Design the base of a robotic lawn mower; 10,000 a year. Datum: ground under the drive axle, nose toward −x, mm.

- Drive units: vertical faces at y ±160, centre z 122, 42 mm bodies, four M5 on a 44 square, with sealing washers under their nuts. Each wheel brings 220 N, 60 outboard.
- Castors: 10 mm stems at (−256, ±191), sliding 10.
- Cutter lift: 12 mm bushes at (−214, −84) and (−248, 24), spanning z 75 to 142; 10 mm screw at (−274, −44). Motor cups, 60 across, pass at (−203, 68.5) and (−153, −68.5).
- Bumper: five sliding points, (−364, 0), (−324, ±123), (−214, ±205), at z 100.
- Two batteries 151 × 65 × 94, x −61, under a clamp with four screws at x −104 and −18, y ±15, z 111; main board 66 × 210, x 59; sensor board 32 × 150, x −318.
- Also in the nose: bumper springs, 24 long, from (−361, ±92), z 96; sealed bumper switches at (−200, ±186), z 88; lift sensors at (−242, ±185), z 117; charging pins at y ±52, z 91, whose leads pass the front wall; a 20 × 2 height gauge that rises through the floor at (−166, 132).
- Control panel 208 × 66 behind, z 150.
- Cover screws: (−286, ±94), (−156, ±150), (66, ±126), meeting at z 130, 194, 188. A foam seal lies between the cover and the rim round the electrics.

Electrics must stay dry; the nose gets wet clippings. Nose radius at most 250 about x −148.

The nose needs many open holes and the electrics must stay dry, so I split the base: a closed tub, rim at z 186, behind a cross wall, and a low tray with drains ahead of it. One ABS injection moulding does both and brings every boss with it.

Outer walls and floor are 4 mm. The walls lean 1° for release, so slides form upright 60 mm pads for the drive units, each with an O-ring groove. The wheel's 220 N at 60 mm puts 13 N m into the wall. A rib up to z 160 runs from each pad to the rear screw tower, to keep the rim from bending inward.

The bush towers stand 63 mm above a flat floor that would let them tilt. Ribs to z 104 join them to each other and run fore and aft to the tub wall, a screw tower and the sensor box. Screw towers are hollow from below, so the screws stay short and the walls even. The sensor board gets its own walled box in the tray.

The part in CadQuery (millimetres):

```python
"""Chassis."""

import math
import cadquery as cq

WALL, DRAFT, RIB_DRAFT = 3, 1, 0.6
SIDES = (-1, 1)  # left, right
NOSE_X = -148
SHOULDER = ((-188, 254), (-145, 189))  # rear edge of each wing
AXLE_Z = 122
FLANGE_W = 58
FLANGE_BOLTS = 44
O_RING_D = 48
O_RING_DEEP = 1.15
FLOOR_Z, RIM_Z, TRAY_Z, TRAY_R = 75, 186, 100, 245
TUB_Y, TUB_FRONT, TUB_BACK, TUB_R = 160, -115, 100, 45
TUB_WALL, FRONT_WALL = 4, 2.5
FLOOR_TOP = FLOOR_Z + TUB_WALL
PAD_RIB_KNEE, PAD_RIB_Z = (33, 148), 160  # a tall rib ties each drive pad to a rear screw tower, so that the wall stays under the seal
GUIDE_RIB_T, GUIDE_RIB_Z, GUIDE_RIB_Y = 2.4, 104, -140  # ribs fore and aft of each guide keep the blades level; the left one passes the motor's collar and meets the tub at this y
DRAINS = ((-355, 56), (-185, 185), (-130, 124), (-130, 144))
TOWERS = ((-286, 94, 130), (-156, 150, 194), (66, 126, 188))  # shell screws: x, y and the height at which tower and boss meet
GROMMETS_Y, GROMMET_H, GROMMET_SLOT = (-104, 0, 104), 13, 12  # the leads drop in with their plugs on
BUMPER_TOP = 103
PIVOT, FRONT_SLIDER, REAR_SLIDER = (-364, 0, 0.15), (-324, 123, 1.2), (-214, 205, 3)  # x, y and side play; at rest the band lies against the rear pair
SLIDERS = (PIVOT, FRONT_SLIDER, REAR_SLIDER)
SPRING_Y = 92
SPRING_Z = 96
SPRING_X = -361
SPRING_D = 7.6
SPRING_FITTED = 24
SWITCH_AT = (-200, 186, 88)
SWITCH_HOLES = 9.5
CABLE_FORK = (-215, 116, 116)
PIN_Z = 91
CASTOR_AT = (-256, 191)
STEM_D = 10
STEM_BOSS_Z = 98
REED_OFFSET = 14
REED_ASIDE = 6
REED_HOLES = 18
REED_Z = 117
REEDS = [(CASTOR_AT[0] + REED_OFFSET, side * (CASTOR_AT[1] - REED_ASIDE)) for side in SIDES]
ROTORS = ((-203, 68.5), (-153, -68.5))
BRIDGE_AT, BRIDGE_TURN, GUIDE_PITCH, SCREW_AHEAD = (-231, -30), 197.5, 113, 45
BRIDGE_PLAN = cq.Location((*BRIDGE_AT, 0), (0, 0, 1), BRIDGE_TURN)
BRIDGE_HOLES = ((0, GUIDE_PITCH / 2), (0, -GUIDE_PITCH / 2), (SCREW_AHEAD, 0))
*GUIDES, HEIGHT_SCREW_AT = [(BRIDGE_PLAN * cq.Location((*at, 0))).toTuple()[0][:2] for at in BRIDGE_HOLES]
SCALE_TURN = 60
SCALE_W = 20
SCALE_T = 2
SHIELD_R = 77.5
CUP_R = 27
GUIDE_TOP = 142
BUSH_D = 12
BUSH_L = 12
SCREW_SEAT_Z = 90
SCALE_PLACE = cq.Location((*ROTORS[0], 0), (0, 0, 1), SCALE_TURN - 90) * cq.Location((0, SHIELD_R - 4, FLOOR_Z))
BATTERY = (65, 151, 94)
BATTERY_X = -61
BATTERY_GAP = 2.4
CLAMP_FOOT_Z = 111
CLAMP_HOLES = [(x, y) for x in (-43, 43) for y in (-15, 15)]
CLAMP_SCREWS = [(BATTERY_X + x, y) for x, y in CLAMP_HOLES]
BOARD_Z = 88
MAIN_X = 59
MAIN_HOLES = [(x, y) for x in (-28, 28) for y in (-100, 0, 100)]
SENSOR_X = -318
SENSOR_HOLES = [(0, y) for y in (-45, 45)]
BOX = (39, 157)
BOX_Z = 122
BOX_GROMMETS_Y = (-56, 0, 56)
LID_SCREWS = [(0, side * (BOX[1] / 2 + 2.4)) for side in SIDES]
PANEL_Z = 150
PANEL_WINDOW = (180, 42)
PANEL_BOLTS = [(x, y) for x in (-96, -32, 32, 96) for y in (-27, 27)]
PILOT = {4.2: 3.2, 2.9: 2.25, 2.2: 1.7}  # cored holes for thread-forming screws


def tan(degrees):
    return math.tan(math.radians(degrees))


def both(places):
    """The places, and their mirror images across the middle plane."""
    return [(x, s * y, *rest) for x, y, *rest in places for s in (SIDES if y else (1,))]


def bodies(shapes):
    """Several bodies, to be joined or cut together."""
    return cq.Workplane().add(list(shapes))


def rounded(length, width, r):
    """A rectangle with round corners."""
    return cq.Sketch().rect(length, width).vertices().fillet(r).reset()


def post(x, y, root, tip, d, draft=DRAFT):
    """A round boss or core pin from height root to tip, d across at its tip."""
    way = math.copysign(1, tip - root)
    high = abs(tip - root)
    return cq.Solid.makeCone(d / 2 + high * tan(draft), d / 2, high, cq.Vector(x, y, root), cq.Vector(0, 0, way))


def rib(a, b, root, tip, t=2, draft=RIB_DRAFT):
    """A straight rib from a to b, t thick at its tip."""
    a, b, grow = cq.Vector(*a), cq.Vector(*b), 2 * abs(tip - root) * tan(draft)
    length = (b - a).Length
    return (
        cq.Workplane(cq.Plane((a + b) * 0.5 + cq.Vector(0, 0, root), b - a, (0, 0, 1)))
        .rect(length + grow, t + grow)
        .workplane(offset=tip - root)
        .rect(length, t)
        .loft(ruled=True)
        .val()
    )


def tower(x, y, root, tip, inset=0):
    """A hollow screw tower's outside, or with an inset the well that the screw goes up."""
    return post(x, y, root - inset, tip - inset, 15 - 1.6 * inset)


def shoulder_x(y, inset):
    (ax, ay), (bx, by) = SHOULDER
    return ax + (bx - ax) * (y - ay) / (by - ay) - inset * math.hypot(bx - ax, by - ay) / (ay - by)


def plan(nose_r, shoulder, side_y, tail_x, tail_r, waist_r, tip_r):
    """The chassis's mushroom outline: a round nose with wings, and a narrower tail."""
    # each wing's tip is where its rear edge meets the nose circle
    start = shoulder_x(0, shoulder) - NOSE_X
    slope = shoulder_x(1, shoulder) - shoulder_x(0, shoulder)
    tip_y = (math.sqrt(nose_r**2 * (1 + slope**2) - start**2) - start * slope) / (1 + slope**2)
    tip_x, waist_x = shoulder_x(tip_y, shoulder), shoulder_x(side_y, shoulder)
    outline = (
        cq.Workplane()
        .moveTo(tail_x, -side_y)
        .lineTo(tail_x, side_y)
        .lineTo(waist_x, side_y)
        .lineTo(tip_x, tip_y)
        .threePointArc((NOSE_X - nose_r, 0), (tip_x, -tip_y))
        .lineTo(waist_x, -side_y)
        .close()
    )
    face = cq.Face.makeFromWires(outline.val())
    face = face.fillet2D(tail_r, [v for v in face.Vertices() if v.X > tail_x - 0.01])
    face = face.fillet2D(waist_r, [v for v in face.Vertices() if v.X < 0 and abs(abs(v.Y) - side_y) < 0.01])
    face = face.fillet2D(tip_r, [v for v in face.Vertices() if abs(v.Y) > nose_r - 25])
    return face.outerWire()


def wall_in(z):
    """How far the chassis wall has leant in at height z."""
    return (RIM_Z - z) * tan(DRAFT)


FLANGE_HOLES = [(x * FLANGE_BOLTS / 2, y * FLANGE_BOLTS / 2) for x in SIDES for y in SIDES]


def drive_plane(side):
    """The face that a drive unit is bolted to."""
    return cq.Plane((0, side * TUB_Y, AXLE_Z), (1, 0, 0), (0, side, 0))


def chassis_form(inset):
    sections = []
    for z in (RIM_Z + 20, FLOOR_Z + inset):
        d = inset + wall_in(z)
        outline = plan(TRAY_R - d, 14 + d, TUB_Y - d, TUB_BACK - d, TUB_R - d, 5 + d, 12 - d)
        sections.append(outline.moved(cq.Location((0, 0, z))))
    form = cq.Workplane(obj=cq.Solid.makeLoft(sections, True))
    return form.faces("<Z").edges().fillet(8 - inset)


def over_rim():
    """All that lies above the chassis wall, which falls from the tub to the tray."""
    rim = [(-520, TRAY_Z), (-150, TRAY_Z), (TUB_FRONT - 2, RIM_Z - 9), (TUB_FRONT - 0.1, RIM_Z - 7), (TUB_FRONT, RIM_Z), (260, RIM_Z)]
    return cq.Workplane("XZ").polyline(rim + [(260, 320), (-520, 320)]).close().extrude(400, both=True)


def side_holes(side):
    """The openings for one drive unit."""
    return (
        cq.Workplane(drive_plane(side))
        .workplane(offset=-8)
        .circle(22)
        .pushPoints(FLANGE_HOLES)
        .circle(2.75)
        .extrude(12)
    )


def o_ring_groove(side):
    return (
        cq.Workplane(drive_plane(side))
        .workplane(offset=-O_RING_DEEP)
        .circle((O_RING_D + 3.8) / 2)
        .circle((O_RING_D - 0.2) / 2)
        .extrude(O_RING_DEEP)
    )


def lead_notches():
    """Where the charging pins' leads pass the tray's wall."""
    return [rib((-396, side * 41), (-376, side * 41), TRAY_Z + 1, PIN_Z - 6, 38, 2) for side in SIDES]


def panel_holes():
    holes = rounded(*PANEL_WINDOW, 4).push(PANEL_BOLTS).circle(2.3).reset()
    return cq.Workplane("YZ", origin=(TUB_BACK - 6, 0, PANEL_Z)).placeSketch(holes).extrude(10)


def grommet_slot(place):
    """A slot that opens toward the rim."""
    r, high = GROMMET_SLOT / 2, GROMMET_H
    return (
        cq.Workplane("YZ", origin=place)
        .moveTo(-r, 0)
        .threePointArc((0, -r), (r, 0))
        .lineTo(r + 0.5, high)
        .lineTo(-r - 0.5, high)
        .close()
        .extrude(3, both=True)
    )


GROMMETS = [(x, y, rim - GROMMET_H)
            for x, ys, rim in ((TUB_FRONT + FRONT_WALL / 2, GROMMETS_Y, RIM_Z), (SENSOR_X + BOX[0] / 2, BOX_GROMMETS_Y, BOX_Z)) for y in ys]


def sensor_box():
    root = FLOOR_TOP - 1
    high = BOX_Z - root
    forms = []
    for side in (1, -1):
        length, width, r = BOX[0] + side * FRONT_WALL, BOX[1] + side * FRONT_WALL, 4 + side * FRONT_WALL / 2
        more = side * high * tan(RIB_DRAFT)
        bottom = rounded(length + 2 * more, width + 2 * more, r + more)
        top = rounded(length, width, r).moved(cq.Location((0, 0, high)))
        forms.append(cq.Workplane(origin=(SENSOR_X, 0, root)).placeSketch(bottom, top).loft(ruled=True))
    outside, hollow = forms
    return outside.cut(hollow).val()


def lid_post_wells():
    """The lid's posts are cored from below, up to the floor of their screw holes."""
    return [post(SENSOR_X + x, y, FLOOR_Z - 1, BOX_Z - 10 * PILOT[2.9] - 2, 3.2) for x, y in LID_SCREWS]


def pad_rib(side, root):
    """It leaves the wall squarely, clear of the flange nuts, and turns at an ejector post toward the rear screw tower.."""
    knee, end = ((x, side * y) for x, y, *_ in (PAD_RIB_KNEE, TOWERS[2]))
    return [rib((knee[0], side * TUB_Y), knee, root, PAD_RIB_Z), post(*knee, root, PAD_RIB_Z, 3, RIB_DRAFT), rib(knee, end, root, PAD_RIB_Z)]


def guide_ribs(root):
    """From each guide back to the tub's front wall, and forward to a screw tower or the sensor box.."""
    left, right = GUIDES
    (tower_x, tower_y, _), wall_x = TOWERS[0], TUB_FRONT + FRONT_WALL / 2
    runs = ((left, (wall_x, GUIDE_RIB_Y)), (left, (tower_x, -tower_y)), ((SENSOR_X + BOX[0] / 2, right[1]), (wall_x, right[1])))
    return [rib(a, b, root, GUIDE_RIB_Z, GUIDE_RIB_T) for a, b in runs]


def make_chassis():
    root = FLOOR_TOP - 1
    board_posts = [(MAIN_X + x, y) for x, y in MAIN_HOLES] + [(SENSOR_X + x, y) for x, y in SENSOR_HOLES]
    switch_posts = [(x, y + s * SWITCH_HOLES / 2, z) for x, y, z in both([SWITCH_AT]) for s in SIDES]
    reed_posts = [(x, y + s * REED_HOLES / 2) for x, y in REEDS for s in SIDES]
    screwed = [(x, y, BOARD_Z, 2.9) for x, y in board_posts] + [(*p, 2.2) for p in switch_posts] + [(x, y, REED_Z, 2.9) for x, y in reed_posts]
    screwed += [(x, y, CLAMP_FOOT_Z, 4.2) for x, y in CLAMP_SCREWS] + [(x, y, BUMPER_TOP + 0.3, 4.2) for x, y, _ in both(SLIDERS)]
    screwed += [(SENSOR_X + x, y, BOX_Z, 2.9) for x, y in LID_SCREWS]

    wall_x = TUB_FRONT + FRONT_WALL / 2
    inside = cq.Workplane(obj=rib((wall_x, -TUB_Y), (wall_x, TUB_Y), root, RIM_Z, FRONT_WALL, 0.52))
    inside = inside.union(bodies(post(x, y, root, z, 2 * d + 0.6) for x, y, z, d in screwed))
    inside = inside.union(bodies(tower(x, y, root, z) for x, y, z in both(TOWERS)))
    inside = inside.union(bodies(post(x, y, root, 90, 2 * CUP_R + 15) for x, y in ROTORS))
    inside = inside.union(bodies(post(x, y, root, GUIDE_TOP, BUSH_D + 4.6, RIB_DRAFT) for x, y in GUIDES))
    inside = inside.union(bodies([rib(*GUIDES, root, GUIDE_RIB_Z), post(*HEIGHT_SCREW_AT, root, SCREW_SEAT_Z, 16), sensor_box()]))
    inside = inside.union(bodies([*guide_ribs(root), *(part for side in SIDES for part in pad_rib(side, root))]))
    inside = inside.union(bodies(post(x, y, root, STEM_BOSS_Z, STEM_D + 6) for x, y in both([CASTOR_AT])))
    back, front = BATTERY_X + BATTERY[0] / 2 + 1.8, BATTERY_X - BATTERY[0] / 2 - 1.8
    inside = inside.union(bodies(rib((x, -TUB_Y), (x, TUB_Y), root, 92) for x in (back, front)))  # battery well
    inside = inside.union(rib((back, 0), (front, 0), root, 91, BATTERY_GAP - 0.6))
    for x, y in CLAMP_SCREWS:
        a, b = ((x, y), (back, y)) if x > BATTERY_X else ((TUB_FRONT + 1, y), (front, y))
        inside = inside.union(rib(a, b, root, CLAMP_FOOT_Z - 2))
    x, y = CLAMP_SCREWS[-1]
    inside = inside.union(rib((x, -y), (x, y), root, CLAMP_FOOT_Z - 2))
    for x, y, _ in both(SLIDERS):  # the bumper's tabs ride on the cross ribs; the long ones take a knock
        inside = inside.union(rib((x, y - 12), (x, y + 12), root, TRAY_Z))
        inside = inside.union(rib((x, y), (x + 26, y), root, TRAY_Z - 0.5, 2.4))
    for side in SIDES:
        x, y = CASTOR_AT  # ribs that spread the castor's load to the tray's outer wall, its floor and a screw tower
        inside = inside.union(rib((x, side * y), (x - 14, side * (y + 24)), root, 94))
        inside = inside.union(rib((x, side * y), (x - 30, side * (y - 45)), root, 92))
        inside = inside.union(rib((x, side * y), (TOWERS[1][0], side * TOWERS[1][1]), root, 92))
        seat, spring_y = SPRING_X + SPRING_FITTED, side * SPRING_Y
        inside = inside.union(bodies(rib((SPRING_X + 1, spring_y + s * 5.2), (seat + 1, spring_y + s * 5.2), root, TRAY_Z - 0.3) for s in SIDES))
        inside = inside.union(rib((SPRING_X + 1, spring_y), (seat + 1, spring_y), root, SPRING_Z - SPRING_D / 2 - 0.1))
        inside = inside.union(rib((seat + 1.05, spring_y - 6.2), (seat + 1.05, spring_y + 6.2), root, TRAY_Z - 0.3))
        x, y, z = CABLE_FORK
        inside = inside.union(rib((x, side * y - 9), (x, side * y + 9), root, z))
    inside = inside.intersect(chassis_form(WALL / 2))

    chassis = chassis_form(0)
    for side in SIDES:
        pad = cq.Workplane(drive_plane(side)).placeSketch(rounded(FLANGE_W + 2, FLANGE_W + 2, 7)).extrude(-3)
        chassis = chassis.union(pad)
    chassis = chassis.cut(over_rim()).cut(chassis_form(TUB_WALL)).union(inside)
    chassis = chassis.cut(bodies(post(x, y, z + 1, max(z - 10 * PILOT[d], FLOOR_TOP), PILOT[d] - 0.2, 0.5) for x, y, z, d in screwed))
    chassis = chassis.cut(bodies([*(tower(x, y, FLOOR_Z, z, WALL) for x, y, z in both(TOWERS)), *lid_post_wells()]))
    chassis = chassis.cut(cq.Workplane().pushPoints(both(TOWERS)).cylinder(8, 2.3))
    chassis = chassis.cut(bodies(post(x, y, 92, FLOOR_Z - 1, 2 * CUP_R + 9.4) for x, y in ROTORS))
    chassis = chassis.cut(cq.Workplane().pushPoints([(x, y, FLOOR_Z) for x, y in both(DRAINS)]).cylinder(3 * TUB_WALL, 3))
    chassis = chassis.cut(cq.Workplane().box(SCALE_W + 4, SCALE_T + 4, 3 * TUB_WALL).val().moved(SCALE_PLACE))
    seat = BUSH_D / 2 - 0.04
    bore = (
        cq.Workplane("XZ")
        .polyline([
            (0, 70), (seat, 70), (seat, FLOOR_Z + BUSH_L), (5.2, FLOOR_Z + BUSH_L),
            (5.5, GUIDE_TOP - BUSH_L), (seat, GUIDE_TOP - BUSH_L), (seat, GUIDE_TOP + 1), (0, GUIDE_TOP + 1),
        ])
        .close()
        .revolve(360, (0, 0, 0), (0, 1, 0))
    )
    for x, y in GUIDES:
        chassis = chassis.cut(bore.translate((x, y, 0)))
    chassis = chassis.cut(bodies(post(x, y, STEM_BOSS_Z + 1, FLOOR_Z - 1, STEM_D + 0.2, 0.5) for x, y in both([CASTOR_AT]) + [HEIGHT_SCREW_AT]))
    forks = [rib((x - 3, y), (x + 3, y), z + 1, z - 12, 10, 2) for x, y, z in both([CABLE_FORK])]
    chassis = chassis.cut(bodies([*lead_notches(), *forks]))
    for side in SIDES:
        chassis = chassis.cut(side_holes(side))
    chassis = chassis.cut(panel_holes())
    for place in GROMMETS:
        chassis = chassis.cut(grommet_slot(place))
    for side in SIDES:
        chassis = chassis.cut(o_ring_groove(side))
    return chassis


result = make_chassis()
```
